On top of a machine's boom run a guide rail and a rack, both 49 mm high. Their ends need a cover against spatter and dust at each end of the boom, without stopping the saddle that travels above.

Heights are from the boom's top, lengths from the outer face of its end plate.
- Boom: 300 mm wide, 400 mm high, flat sides. It is a rolled hollow section, whose width may be off by 1.8 mm.
- Each side of the boom has two M6 threads for the cover, 45 mm below the top, 38 and 178 mm from the end face.
- The rail ends 36 mm from the end face. The rack ends 132 mm from it at one end of the boom, and 392 mm at the other.
- The saddle's underside passes at 68 mm.
- Its guide blocks hang below it, down to 27.5 mm. They come within 70 mm of the end face when a buffer is crushed flat, and reach 135 mm from the boom's centre line.
- The saddle's drive pinion hangs down to 22 mm. It comes within 97 mm of the end face when a buffer is crushed flat, and reaches 79 mm from the boom's centre line.
- Beside the boom, the saddle stays 68 mm clear of its face.

The cover must come off for work on the rail. It carries no load. 80 a year.

The cover has to clear a 49 mm rail and pass under a saddle at 68 mm. Its top is set at 57 mm: 6 mm over the rail and 11 mm under the saddle.

It is one blank of 2 mm S235, laser-cut and bent three times. Two skirts, 303 mm apart inside, go over the boom and reach 65 mm down its sides. At 300 mm they would have no play, and wouldn't slip over a boom that is up to 1.8 mm too wide. At 303 mm they have 1.2 mm of play even there. An end flap laps 10 mm over the end plate. The flap is narrower than the cap, with open notches at the corners, so the bends don't collide and no corner is welded.

The guide blocks hang lower than the cap's top, so the roof can't run its full 220 mm. It ends 60 mm from the closed end, which leaves 12 mm to a block at a crushed buffer. Beyond that, the opening is 280 mm wide. With the play that the skirts need, the cap can sit 2.4 mm off centre on the narrowest boom. An opening of 272 mm would clear the blocks by only 1 mm when the cap is centred, so a block could strike it. At 280 mm, at least 2.6 mm is left. Each skirt has two 6.6 mm holes for M6 screws.

The cap doesn't cover all that it should: its roof covers the last 22 mm of the rail and none of the rack. A longer roof would stand in the way of the blocks and the pinion, so the saddle's designer is asked for steel scrapers on its guide blocks, up to 5 mm thick, and a brush on each side of the pinion, which reaches up to 30 mm past its teeth. At a crushed buffer, that leaves 7 mm from scraper to roof and 9 mm from brush to roof.

The part in CadQuery (millimetres):

```python
"""Boom cap. Its top is at z = 0, 57 above the boom's top, and the outside of its closed end at y = 0, 2 beyond the end plate's face. BOOM_Z and CAP_SCREW_Z are heights above the floor."""

import cadquery as cq

BOOM_Z = 3050
BOOM_W = 300
BOOM_H = 400
BOOM_TOP = BOOM_Z + BOOM_H
CAP_L = 220
CAP_T = 2
CAP_PLAY = 3  # of both skirts together, on a boom that may be 1.8 too wide
CAP_RISE = 57
CAP_SKIRT = 122
CAP_SCREWS = (40, 180)
CAP_SCREW_Z = 3405
CAP_ROOF = 60  # what is left of the cap's top at its closed end; blocks and pinion stay clear of it even when a buffer is crushed flat
CLEAR = {3: 3.4, 4: 4.5, 5: 5.5, 6: 6.6, 8: 9, 10: 11, 12: 13.5, 16: 17.5, 20: 22, 24: 26}  # ISO 273, medium


def block(width, length, height, y, top, edges, radius):
    """A block that starts at y and hangs from top, with some of its edges rounded."""
    return (
        cq.Workplane("XY", origin=(0, y, top - height))
        .box(width, length, height, centered=(True, False, False))
        .edges(edges)
        .fillet(radius)
    )


w, gap = (BOOM_W + CAP_PLAY) / 2 + CAP_T, 2.5 * CAP_T + 1
radius = 1.5 * CAP_T  # inside the bends

skirts = block(2 * w, CAP_L - gap, CAP_SKIRT, gap, 0, "|Y and >Z", radius + CAP_T).cut(
    block(2 * (w - CAP_T), CAP_L - gap, CAP_SKIRT - CAP_T, gap, -CAP_T, "|Y and >Z", radius)
)

end_l, end_h = CAP_L / 3, CAP_RISE + 10
end = block(2 * (w - gap), end_l, end_h, 0, 0, "|X and >Z and <Y", radius + CAP_T).cut(
    block(2 * (w - gap), end_l - CAP_T, end_h - CAP_T, CAP_T, -CAP_T, "|X and >Z and <Y", radius)
)

# the way of the blocks and the pinion, even if the cap sits off centre
way = block(BOOM_W - 20, 2 * (CAP_L - CAP_ROOF), CAP_T, CAP_ROOF, 0, "|Z", 10)

screws = (
    cq.Workplane("YZ")
    .pushPoints([(y, CAP_SCREW_Z - BOOM_TOP - CAP_RISE) for y in CAP_SCREWS])
    .circle(CLEAR[6] / 2)
    .extrude(w, both=True)
)

result = skirts.union(end).cut(way).cut(screws)
```
